Please design the front end wall of an outdoor robot's welded aluminium tub. Heights are from the ground, x from the centre line.

- Tub: floor top at 83, top edge at 328. Its sides stand at x ±160 and stop 34 behind the front face. The corners are cut at 45° from x ±127.
- Bumper: four M6 at x ±40 and ±95, height 120. The 69 kg robot may touch an obstacle at 0.3 m/s.
- Two M12 cable glands: x ±66, height 138.
- Hatch: its gasket frames 196 × 68, centred at height 216. M4 screws at x 0 and ±110, height 261, and at x ±110, height 171.
- Emergency stop: 22 mm neck, x 92, height 288.
- Two M18 range sensors with 40 mm faces look out square to the cut corners, height 250.

Rain and spray reach the outside. We need 100 a year.

The wall closes the tub and holds all that is mounted on its front, so it must be flat where things seal and continuous round the corners. I laser cut it from 3 mm 5052-H32, which bends and welds well, and TIG weld it to the tub.

Two 45° bends with a 3 mm inside radius make the corner facets in the same piece. Each facet is 45 mm wide, enough for a 40 mm sensor face over its 18.5 mm hole.

The wall is 245 mm high and stands on the floor. Bumper and hatch screws go into closed clinch nuts, through holes of 8.7 and 5.4 mm, so no screw opens a way for water. A touch at 0.3 m/s brings 0.5 × 69 × 0.3² = 3.1 J. Stopped in only 5 mm, that is a mean push of 3.1 / 0.005 = 620 N. It presses the bumper against the wall, so the four M6 carry little of it. The 99 mm of wall below the hatch opening, taken as a beam between the bends 254 mm apart with the push spread along it, sees 620 × 254 / 8 = 19,700 N mm. That is 19,700 / (99 × 3² / 6) = 133 MPa, and the sheet yields at about 190.

The hatch opening has 8 mm corners to follow its gasket. The stop button gets 22.3 mm and the glands 12.4 mm.

CAD program (FreeCAD, mm):

```python
"""Front wall."""

import math

import FreeCAD as App
import Part
from FreeCAD import Vector

CLINCH = {3: (4.2, 6.3, 1.5), 4: (5.4, 7.9, 2), 5: (6.4, 8.7, 2), 6: (8.7, 11, 4)}  # shank, body, height
TUB_T = 3
TUB_END = 292
TUB_FACE = 127
TUB_FLOOR = 80
TUB_TOP = 328
FLOOR_Z = TUB_FLOOR + TUB_T
FACET = 31.8  # the bevelled corners, along x and y
SONAR_Z, SONAR_THREAD = 250, 18
GLAND_X, GLAND_Z = 66, 138
HATCH_Z = 216
HATCH_OPENING = (196, 68)
HATCH_SCREWS = [(x, HATCH_Z + 45) for x in (-110, 0, 110)] + [(x, HATCH_Z - 45) for x in (-110, 110)]
STOP_X, STOP_Z, BUTTON_HOLE = 92, 288, 22.3
BUMPER_SCREW_Z = 120
BUMPER_SCREWS_X = (-95, -40, 40, 95)
AFT = Vector(0, 1, 0)


def drill(shape, points, way, d, depth):
    return shape.cut([Part.makeCylinder(d / 2, depth, p, way) for p in points])


def fillet_bends(sheet, y, radius):
    """Round the upright edges at y."""
    edges = [e for e in sheet.Edges
             if e.BoundBox.ZLength > 1 and abs(e.CenterOfMass.y - y) < 0.01]
    return sheet.makeFillet(radius, edges)


SONARS = [(Vector(s * (TUB_FACE + FACET / 2), FACET / 2 - TUB_END, SONAR_Z), Vector(s, -1, 0)) for s in (1, -1)]


def on_end(points):
    """Points (x, z) on the outside of an end wall."""
    return [Vector(x, -TUB_END, z) for x, z in points]


def end_wall(drop):
    """Bevelled corners with their sonar holes, the hatch's opening and screw holes, and the holes for the bumper and one gland, which are lowered by drop."""
    tip = (TUB_FACE + FACET, FACET - TUB_END)
    square = TUB_T / math.sqrt(2)
    inner_face = TUB_FACE - TUB_T * math.tan(math.radians(22.5))
    right = [
        (TUB_FACE, -TUB_END),
        tip,
        (tip[0] - square, tip[1] + square),
        (inner_face, TUB_T - TUB_END),
    ]
    corners = right + [(-x, y) for x, y in reversed(right)]
    points = [Vector(x, y, FLOOR_Z) for x, y in corners]
    section = Part.Face(Part.makePolygon(points + points[:1]))
    wall = section.extrude(Vector(0, 0, TUB_TOP - FLOOR_Z))
    # bends have the inside radius TUB_T
    wall = fillet_bends(wall, -TUB_END, 2 * TUB_T)
    wall = fillet_bends(wall, TUB_T - TUB_END, TUB_T)

    for origin, z_dir in SONARS:
        wall = drill(wall, [origin], -z_dir, SONAR_THREAD + 0.5, TUB_T)
    wall = drill(wall, on_end((x, BUMPER_SCREW_Z - drop) for x in BUMPER_SCREWS_X), AFT, CLINCH[6][0], TUB_T)
    wall = drill(wall, on_end([(-GLAND_X, GLAND_Z - drop)]), AFT, 12.4, TUB_T)

    width, height = HATCH_OPENING
    opening = Part.makeBox(width, TUB_T, height, Vector(-width / 2, -TUB_END, HATCH_Z - height / 2))
    opening = opening.makeFillet(8, [e for e in opening.Edges if e.BoundBox.YLength > 1])
    wall = wall.cut(opening)
    return drill(wall, on_end(HATCH_SCREWS), AFT, CLINCH[4][0], TUB_T)


wall = end_wall(0)
wall = drill(wall, on_end([(STOP_X, STOP_Z)]), AFT, BUTTON_HOLE, TUB_T)
wall = drill(wall, on_end([(GLAND_X, GLAND_Z)]), AFT, 12.4, TUB_T)

result = wall
Part.show(result)
```
